- End stop for a robot's wrist, which works to 120° up and down. One pad serves each direction.
- Datum: the wrist's axis.
- Behind: a flat sheet plate, 2 thick, its face 64 behind the axis. It closes a round opening, 62 across, and rests on the metal round it.
- In front: the wrist's rounded nose. Just past 120° its surface lies about 6 from the plate at 18 above the axis and about 3.5 at 29 above. It curves away to both sides. Ahead of the nose is a steel gear flange, which meets the plate's edge, 33 from the axis, at about 122.3°.
- Load: the drive's 56 N·m peak at a 35 mm lever, so 1.6 kN, nearly square to the plate. In a runaway the wrist arrives at up to 378° a second, with 7 kg at 80 or more from the axis, and its motor turns 80 times as fast.
- Indoors, in an open gap where people can see it.
- Yearly need: 3,000.

There are only 3.5 to 6 mm in which to stop the wrist, so the pad must be hard and bear over its whole face. I choose urethane of 90 Shore A, pressed in a mould.

The pad is 36 wide and 11 high. Its face is hollowed to the shape of the nose at 120.7°, so it clears the working range by 0.7° and then touches everywhere at once. The pressure is 1,600 / (36 × 11) = 4 MPa. A flat face would meet the round nose along one line and be cut there.

The 4 MPa are for the drive's steady push, which squeezes the pad by about 0.5 mm. A runaway is worse: 378° a second is 6.6 rad/s, so the payload brings at least ½ × 7 × (0.08 × 6.6)² = 1 J. The motor's rotor and the gear's input, together about 0.14 kg·cm², turn at 80 × 6.6 = 528 rad/s and bring 2 J more, and the drive pushes on. At an even 3 kN per mm the pad would then have to give 2 mm, at 6 kN or 15 MPa. But the gear flange meets the plate 1.6° after the pad is touched, which is 1 mm of squeeze. So with a plain edge on the plate, the pad doesn't stop a runaway before metal meets metal. I therefore ask the plate's designer to bevel its upper and lower edges in front, from 30 from the axis at the face to 33 at the back, over the middle 30 of their length. The pad ends at 29, so its back still lies wholly on the flat of the plate. Cut off square at 30, the plate would no longer cover the opening, nor rest on its rim behind the pad. The bevel leaves 1.9 mm. Over that way the drive adds 1.6 × 1.9 = 3 J, so the pad must take 6 J. At an even 3 kN per mm it would take ½ × 3 × 1.9² = 5.4 J, but urethane stiffens when it is squeezed by 40%, and takes about 1.4 times as much, 7.6 J. So with the bevel it stops the wrist in time, but with about 8 kN. That can bend the plate over its opening, and a payload farther out hits harder still, so pad, plate and gear must be checked after any runaway.

Two pegs, 5 across and 20 apart, go through the plate. They take the sideways part of the push, and glue only has to keep the pad from falling off. The pegs are 2 long, flush with the back of the plate, and chamfered to enter their holes.

The model, in CadQuery:

```python
"""J5 stop pad."""

import math
import cadquery as cq

RANGE = {"J1": (-170, 170), "J2": (-100, 135), "J3": (-210, 63), "J4": (-270, 270), "J5": (-120, 120), "J6": (-360, 360)}
DRAFT = math.tan(math.radians(1.5))
LEAD_IN = 0.5  # chamfer on bores, spigots and shaft ends
LEFT, RIGHT = 1, -1

SHEET = 2
THROAT_X = -66  # it leaves the J6 gear's flange room for the travel of the J5 stops
J5_STOP = RANGE["J5"][1] + 0.7
J5_PAD_AT, J5_PAD, J5_PEGS = (THROAT_X + SHEET, 0, 23.5), (36, 11), (5, 20)  # its back; width, height; diameter, spacing
WRIST_R = 49
NOSE_X = 56
WRIST = [(0, 41.5, 41.5, -WRIST_R, WRIST_R, 6), (18, 41.5, 41.5, -48, 48, 4.8), (38, 39.5, 39.5, -43, 43, 3),
         (NOSE_X + 5, 36.3, 36.3, -35.5, 35.5, 2)]


def quarter(x, half, z0, z1, full, hand, up):
    """A quarter of a link's outline across x. It leans in by the draft from the middle plane."""
    mid, high, lean = (z0 + z1) / 2, (z1 - z0) / 2, DRAFT * half
    turns = [k * math.pi / 400 for k in range(200)]
    fine = [cq.Vector(half * (r := math.sin(t) ** (2 / full)), (high - lean * r) * math.cos(t) ** (2 / full)) for t in turns]
    fine.append(cq.Vector(half, 0))
    run = [0]
    for a, b in zip(fine, fine[1:]):
        run.append(run[-1] + (b - a).Length)
    points = [fine[0]]
    for k in range(1, 9):
        s = run[-1] * k / 9
        i = sum(r <= s for r in run) - 1
        points.append(fine[i] + (fine[i + 1] - fine[i]) * ((s - run[i]) / (run[i + 1] - run[i])))
    points.append(fine[-1])
    ways = [cq.Vector(half, -lean).normalized() * (run[-1] / 9), cq.Vector(0, -run[-1] / 9)]
    turn = hand * up
    return cq.Edge.makeSpline([cq.Vector(x, hand * p.x, mid + up * p.y) for p in points[::turn]],
                              tangents=[cq.Vector(0, hand * w.x, up * w.y) * turn for w in ways[::turn]],
                              parameters=list(range(10)), scale=False)


def even(rows, step=10):
    """Rows at even steps of x, on curves that pass through the given ones and never overshoot them."""
    gaps = [b[0] - a[0] for a, b in zip(rows, rows[1:])]
    rates = [[(v - u) / h for u, v in zip(a, b)] for a, b, h in zip(rows, rows[1:], gaps)]
    slopes = [rates[0], *([2 * p * q / (p + q) if p * q > 0 else 0 for p, q in zip(a, b)] for a, b in zip(rates, rates[1:])), rates[-1]]
    count, out = round(sum(gaps) / step), []
    for i in range(count + 1):
        x = rows[0][0] + i * sum(gaps) / count
        k = min(sum(r[0] <= x for r in rows), len(gaps)) - 1
        t, h = (x - rows[k][0]) / gaps[k], gaps[k]
        out.append([(1 + 2 * t) * (1 - t) ** 2 * a + t * (1 - t) ** 2 * h * p + t * t * (3 - 2 * t) * b + t * t * (t - 1) * h * q
                    for a, b, p, q in zip(rows[k], rows[k + 1], slopes[k], slopes[k + 1])])
    return out


def limb(rows):
    """A link lofted along x through its rows."""
    sections = [[quarter(x, left if hand == LEFT else right, z0, z1, full, hand, up)
                 for hand, up in ((RIGHT, 1), (LEFT, 1), (LEFT, -1), (RIGHT, -1))]
                for x, right, left, z0, z1, full in even(rows)]
    return cq.Workplane(obj=cq.Solid.makeLoft([cq.Wire.assembleEdges(s) for s in sections]))


def make_j5_pad():
    """The upper J5 stop. Its face is hollowed to the wrist's nose, so that the whole of it bears."""
    back = cq.Workplane("YZ", origin=J5_PAD_AT)
    outline = cq.Sketch().rect(*J5_PAD).vertices().fillet(2)
    pegs = back.rarray(J5_PEGS[1], 1, 2, 1).circle(J5_PEGS[0] / 2).extrude(-SHEET)
    return (
        back.placeSketch(outline)
        .extrude(-WRIST_R - J5_PAD_AT[0], taper=1)
        .cut(limb(WRIST).rotate((0, 0, 0), (0, 1, 0), -J5_STOP))
        .union(pegs)
        .edges("<X")
        .chamfer(LEAD_IN)
    )


result = make_j5_pad()
```
